A status light glows through a slit in each end hatch of a mobile robot, and this part closes the slit and spreads the light. The slit is 281 mm long and 18 mm high in a 3 mm plastic wall; the part enters from behind, must end flush with the wall's front and must not be pushed out through it. Behind it an LED tape, 10 mm wide, 2.4 mm thick and 280 mm long, has to be held on the slit's middle line. The tape is potted to IP67 and the robot's boards lie behind a seal of their own, so the slit needn't be tight. People and pallets may brush past, the halls have dust and drips at 5 to 40 °C, and with two on each robot the need is 1,000 a year.

The section is the same along the whole slit, so I extrude it in opal polycarbonate and saw it to 280 mm. A mould would gain nothing, and polycarbonate stands knocks.

A plug 17.4 mm high fills the slit with 0.3 mm of play above and below, and is 3 mm deep to end flush. Behind it a 1.5 mm flange laps the wall by 2.5 mm along both long edges. The flange stops the strip from going through and gives the adhesive a seat.

A channel in the back, 10.4 mm wide and 2.5 mm deep, centres the tape and sinks it just below the flange. The channel is open behind, so the tape is glued in. This leaves a 2 mm skin in front of the LEDs to spread their light. The length leaves 0.5 mm at each end of the slit for the saw's tolerance and for growth with heat. The flange doesn't lap these ends, so some dust and drips can get in there, which the potted tape bears.

The model, in FreeCAD:

```python
"""End diffuser, lying face up: its front is on z = 0, x runs along the slit and y is the height, from the slit's middle."""

import FreeCAD as App
import Part
from FreeCAD import Vector

WALL = 3
STRIP_H = 18
END_STRIP_L = 280
TAPE_W = 10

DIFFUSER_BACK, DIFFUSER_SKIN = WALL + 1.5, 2


def diffuser_section():
    """A plug for the hatch's slit and a flange behind it; the channel in its back takes the LED tape."""
    plug, lap, channel = STRIP_H / 2 - 0.3, STRIP_H / 2 + 2.5, TAPE_W / 2 + 0.2
    half = [(channel, -DIFFUSER_SKIN), (channel, -DIFFUSER_BACK), (lap, -DIFFUSER_BACK), (lap, -WALL), (plug, -WALL), (plug, 0)]
    return [(-y, z) for y, z in reversed(half)] + half


def diffuser(length):
    points = [Vector(-length / 2, y, z) for y, z in diffuser_section()]
    section = Part.Face(Part.makePolygon(points + points[:1]))
    return section.extrude(Vector(length, 0, 0))


def make_end_diffuser():
    return diffuser(END_STRIP_L)


result = make_end_diffuser()
Part.show(result)
```
